Please design the lug that carries one side of a robot thumb's hinge and also gives its control link a fixed pin.

Datum: the palm's front face at the lug's screw hole; x forward, y along the thumb.
- Palm: 3.5 mm thick, slots 3.3 x 5.1 mm at y = ±5, a 2.2 mm hole between them for a screw from behind.
- Hinge: an M2.5 screw at (9.5, 0), put in from the lug's outer face; its nut is on the opposite lug.
- Link pin: M2, at (-6.5, 5), so behind the palm. The link's bush is clamped on the lug's outer face.
- The link sweeps across the hinge, 0.55 mm off the outer face.

A blocked thumb loads the pin with up to 40 N. The pin must not shift against the hinge, since that spoils the thumb's curl. 1,000 a year; no dies.

Hinge and link pin lie on opposite sides of the palm, yet must keep their distance. I make them one piece: the tab at y = 5 passes through its slot and runs on to the pin. The arm is 4.8 mm wide, the same as the tab, so it goes through the slot.

If all 40 N acted crosswise, the arm would see 40 x 6.5 = 260 N mm at the palm's front face. In a 3 mm plate it has 11.5 mm³, so 23 MPa. Aluminium 5052-H32 yields at 193 MPa. It is laser-cut, drilled, tapped, tumbled and anodised.

A raised screw head at the hinge would block the link, which passes only 0.55 mm away. The hinge hole is therefore countersunk for a flush M2.5 head. The pin's hole is tapped M2.

The foot is 18 mm long, with shoulders outside both tabs, and a T-slot holds a square M2 nut for the palm's screw.

CAD program (build123d, mm):

```python
"""Thumb anchor lug."""

import math
from functools import cache
from build123d import *

ACRYLIC = 3.5  # black cast sheet
PALM_T = 3.5  # the palm, an aluminium plate
LUG_T = 3
M2_HOLE = 2.2
M25_CLOSE = 2.6
LEAD_IN = 0.4
SUNK_HEADS = {2.5: 5, 3: 6}  # DIN 965 heads with their rim, 90 degrees
TAB_IN, TAB_OUT, LUG_HALF = 2.6, 7.4, 9  # every lug stands on a shoulder outside each tab
ANCHOR_R = 2.4
LUG_NECK, LUG_POCKET_W, LUG_POCKET_H, LUG_CHANNEL = 1.7, 4.3, 2.2, 5  # T-slot for a square M2 nut
THUMB_KNUCKLE, THUMB_ANCHOR = (9.5, 0), (-6.5, 5)
THUMB_LUG_SHOULDER, THUMB_BOSS_R = 5.5, 3.8


def outline(corners):
    """A face from corners (x, y) or (x, y, radius)."""
    runs = []
    for before, here, after in zip(corners[-1:] + corners[:-1], corners, corners[1:] + corners[:1]):
        p = Vector(*here[:2])
        if len(here) == 2:
            runs.append([p])
            continue
        a, b = ((Vector(*q[:2]) - p).normalized() for q in (before, after))
        half = math.acos(a.dot(b)) / 2
        reach = here[2] / math.tan(half)
        runs.append([p + a * reach, p + (a + b).normalized() * (here[2] / math.sin(half) - here[2]), p + b * reach])
    return closed(runs)


def closed(runs):
    """A face from corner points and three-point arcs, joined by straight lines."""
    with BuildSketch() as sketch:
        with BuildLine():
            for run, following in zip(runs, runs[1:] + runs[:1]):
                if len(run) == 3:
                    ThreePointArc(*run)
                if (run[-1] - following[0]).length > 1e-6:
                    Line(run[-1], following[0])
        make_face()
    face = sketch.sketch.face()
    return face if face.normal_at().Z > 0 else -face


def t_slot(screw, neck, pocket_w, pocket_h, channel, relief=0):
    """Channel and nut pocket, from an edge on y = 0 toward +y; the ledges may run out into round reliefs."""
    side, wall = screw / 2, pocket_w / 2
    corner = [(wall, neck), (wall + relief, neck + relief), (wall, neck + 2 * relief)] if relief else [(wall, neck)]
    half = [[(side, 0)], [(side, neck)], corner, [(wall, neck + pocket_h)], [(side, neck + pocket_h)], [(side, channel)]]
    return closed([[Vector(x, y) for x, y in run] for run in half] + [[Vector(-x, y) for x, y in run[::-1]] for run in half[::-1]])


def tab(start, end, depth=ACRYLIC):
    """A tab through one plate, from an edge on y = 0 toward -y, with a lead-in."""
    return outline([(start, 0), (start, LEAD_IN - depth), (start + LEAD_IN, -depth), (end - LEAD_IN, -depth), (end, LEAD_IN - depth), (end, 0)])


def plate(profile, thickness, holes=()):
    """A flat piece from its profile, with holes (x, y, diameter) or (x, y, diameter, countersink)."""
    with BuildPart() as part:
        extrude(profile, thickness, dir=(0, 0, 1))
        for x, y, d, *countersink in holes:
            with Locations((x, y, thickness)):
                if countersink:
                    CounterSinkHole(d / 2, countersink[0] / 2, counter_sink_angle=90)
                else:
                    Hole(d / 2)
    return part.part


def lug(body, root, way, anchor, holes):
    """A lug that stands on the palm at x = root; its tabs point along way, and one may reach on to an anchor."""
    slot = t_slot(M2_HOLE, LUG_NECK, LUG_POCKET_W, LUG_POCKET_H, LUG_CHANNEL)
    tabs = [tab(-TAB_OUT, -TAB_IN, PALM_T), tab(TAB_IN, TAB_OUT, PALM_T)]
    with BuildSketch() as profile:
        add(body)
        with Locations((root, 0)):
            add(tabs, rotation=90 * way)
            add(slot, rotation=90 * way, mode=Mode.SUBTRACT)
        if anchor:
            with Locations(((root + anchor[0]) / 2, anchor[1])):
                Rectangle(abs(anchor[0] - root), 2 * ANCHOR_R)
            with Locations(anchor):
                Circle(ANCHOR_R)
    return plate(profile.sketch, LUG_T, holes)


def thumb_lug_body():
    with BuildSketch() as body:
        add(outline([(0, -LUG_HALF), (THUMB_LUG_SHOULDER, -LUG_HALF, 1.5), (THUMB_KNUCKLE[0], -THUMB_BOSS_R),
                     (THUMB_KNUCKLE[0], THUMB_BOSS_R), (THUMB_LUG_SHOULDER, LUG_HALF, 1.5), (0, LUG_HALF)]))
        with Locations(THUMB_KNUCKLE):
            Circle(THUMB_BOSS_R)
    return body.sketch


THUMB_ANCHOR_LUG_HOLES = [(*THUMB_KNUCKLE, M25_CLOSE, SUNK_HEADS[2.5]), (*THUMB_ANCHOR, 2)]  # the control link passes over the sunk head


@cache
def make_thumb_anchor_lug():
    return lug(thumb_lug_body(), 0, -1, THUMB_ANCHOR, THUMB_ANCHOR_LUG_HOLES)


result = make_thumb_anchor_lug()
```
